Six M14 screws of class 12.9 clamp a robot's cast aluminium arm to the steel output of its shoulder reducer. Their heads would sink into the aluminium, so each row of three needs something between.

- From the joint's axis, one row lies at (−28, 40), (0, 42) and (28, 40) mm. The other row is the same, turned by 180°.
- The screw heads are 21 mm across.
- They stand on a milled floor of 128 mm diameter. A grease plug with a 14 mm head sits at its centre and must stay accessible.
- The joint passes up to 980 N m, in both directions, by the friction of these screws.
- Indoors, lightly oiled, in plain view.
- Two per robot, 1,600 a year.

A 21 mm head over a 15.5 mm hole presses on only 158 mm². Through 4 mm of steel the load spreads at about 45° to the plate's full width of 28 mm, well over twice that area. That is the reason for the thickness, and C45 is hard enough not to dent under the heads.

One plate serves the whole row. It is an oblong of 84 × 28 mm with round ends, centred 40 mm from the axis. The middle screw sits 2 mm further out, and its head still lies wholly on the plate. The far corners reach 63 mm from the axis, inside the 64 mm radius of the floor. The inner edge stays 26 mm out, well clear of the grease plug.

The plate is flat, so the laser cuts outline and holes together. It is tumbled and then blackened, a finish too thin to creep under the heads and lose preload.

The part in FreeCAD (millimetres):

```python
"""Shoulder spreader."""

import FreeCAD as App
import Part
from FreeCAD import Vector


def grid(wide, high):
    return [(i * wide / 2, j * high / 2) for i, j in ((1, 1), (-1, 1), (-1, -1), (1, -1))]


CLEAR = {3: 3.4, 4: 4.5, 5: 5.5, 6: 6.6, 8: 9, 10: 11, 12: 13.5, 14: 15.5}  # ISO 273
SHOULDER_UNIT = dict(out_at=(*grid(56, 80), (0, 42), (0, -42)), out_screw=14)
SPREADER, SPREADER_T = (40, 28), 4  # under each row of three screws: from the axis, wide


def pierced(sketch, *patterns):
    """The sketch with patterns of round holes, (places, diameter) each."""
    holes = [Part.Face(Part.Wire(Part.makeCircle(d / 2, Vector(x, y, 0))))
             for places, d in patterns for x, y in places]
    return sketch.cut(holes).Faces[0]


def spreader_outline(unit):
    """Spreads the load of a row of three reducer screws over the aluminium."""
    (out, wide), row = SPREADER, [at for at in unit["out_at"] if at[1] > 0]
    x, r = row[0][0], wide / 2
    a, b = Vector(-x, out - r, 0), Vector(x, out - r, 0)
    c, d = Vector(x, out + r, 0), Vector(-x, out + r, 0)
    slot = Part.Wire([
        Part.LineSegment(a, b).toShape(),
        Part.Arc(b, Vector(x + r, out, 0), c).toShape(),
        Part.LineSegment(c, d).toShape(),
        Part.Arc(d, Vector(-x - r, out, 0), a).toShape(),
    ])
    return pierced(Part.Face(slot), (row, CLEAR[unit["out_screw"]]))


def make_shoulder_spreader():
    return spreader_outline(SHOULDER_UNIT).extrude(Vector(0, 0, SPREADER_T))


result = make_shoulder_spreader()
Part.show(result)
```
